When the thumb ejects the tips of a pipette with a swivelling head, a 2.5 mm rod, 5.5 mm off the swivel axis, must push a sliding shroud down 5 mm from any angle, and this part carries that push, up to 60 N, past the head's stem. Heights count from two opposite shroud ledges, 3.8 mm wide and starting 5.1 mm from the axis: roof tongues that must keep the part from lifting lie at 1.5 to 3.1 mm, from 6.05 mm outward, the stem ends at 13.5 mm and the rod at 20.9 mm. The 14 mm stem has two ways, 4.3 mm wide with floors 4.9 mm from the axis; the surrounding bore is 14.1 mm, with a ceiling at 21.2 mm, and a spring with a 7 mm washer moves in the middle. We need 5,000 a year, fit for autoclaving at 121 °C.

A closed ring on two legs gives the rod the same surface at every swivel angle. The ring runs from 7.6 to 13.8 mm in diameter, so the rod's whole end lands on it and the 7 mm washer passes with 0.3 mm all round. Its underside starts at 18.5 mm, which leaves the 5 mm of travel before it meets the stem; up to the rod that makes it 2.4 mm thick.

The legs are 4 mm wide and start 5 mm from the axis, so they slide in the stem's ways. A notch in each takes the roof's tongue and leaves a neck of 4 × 1 mm. With the rod midway between the legs, both necks bend: 60 N × 5.5 mm on 5.3 mm³ gives up to 62 MPa, plus 8 MPa of direct compression.

PEI carries this on small sections and withstands the steam. The injection mould parts through both legs, and a side core forms the ring's hole and top.

The model, in FreeCAD:

```python
"""Ejector fork."""

import FreeCAD as App
import Part
from FreeCAD import Vector
from math import radians, tan

DRAFT = 1
LEAN = tan(radians(DRAFT))
FRONT, BACK = -1, 1
PLAY = 0.2
EJECT = 5
HEAD_Z = 52.5
SHROUD_TOP = 74.7
ROOF_Z = 72.95
CASE_TOP = 62.5
STEM = 14
STEM_LENGTH = 28
STEM_FOOT = 5.5
STEM_BORE = 7.6
STEM_Z = CASE_TOP - STEM_FOOT
LEG_WIDTH, LEG_Y, NOTCH_Y, FORK_Z = 4, 5, 6, 71.5
HANDLE_Z = HEAD_Z + STEM_Z + STEM_LENGTH
ROD_LOW = 7.4


def make_ring(bore, outside, low, top):
    base = Vector(0, 0, low)
    return Part.makeCylinder(outside / 2, top - low, base).cut(Part.makeCylinder(bore / 2, top - low, base))


r, ring, top = STEM / 2 - 0.1, STEM_Z + STEM_LENGTH + EJECT - FORK_Z, HANDLE_Z + ROD_LOW - HEAD_Z - FORK_Z
fork = make_ring(STEM_BORE, 2 * r, ring, top)

# draft under the ring
outline = [(0, ring), (-STEM, ring + STEM * LEAN), (-STEM, 0), (STEM, 0), (STEM, ring + STEM * LEAN), (0, ring)]
profile = Part.Face(Part.makePolygon([Vector(x, -STEM, z) for x, z in outline]))
fork = fork.cut(profile.extrude(Vector(0, 2 * STEM, 0)))

# legs
legs = Part.makeCylinder(r, top)
legs = legs.common(Part.makeBox(LEG_WIDTH, STEM, top, Vector(-LEG_WIDTH / 2, -STEM / 2, 0)))
legs = legs.cut(Part.makeBox(STEM, 2 * LEG_Y, top, Vector(-STEM / 2, -LEG_Y, 0)))
fork = fork.fuse(legs).removeSplitter()

# the shroud's roof keeps it by these notches; the legs push with their ends
notch_low, notch_top = ROOF_Z - PLAY - FORK_Z, SHROUD_TOP + PLAY - FORK_Z
for side in (FRONT, BACK):
    corner = Vector(-LEG_WIDTH, side * (NOTCH_Y + 1) - 1, notch_low)
    fork = fork.cut(Part.makeBox(2 * LEG_WIDTH, 2, notch_top - notch_low, corner))

result = fork
Part.show(result)
```
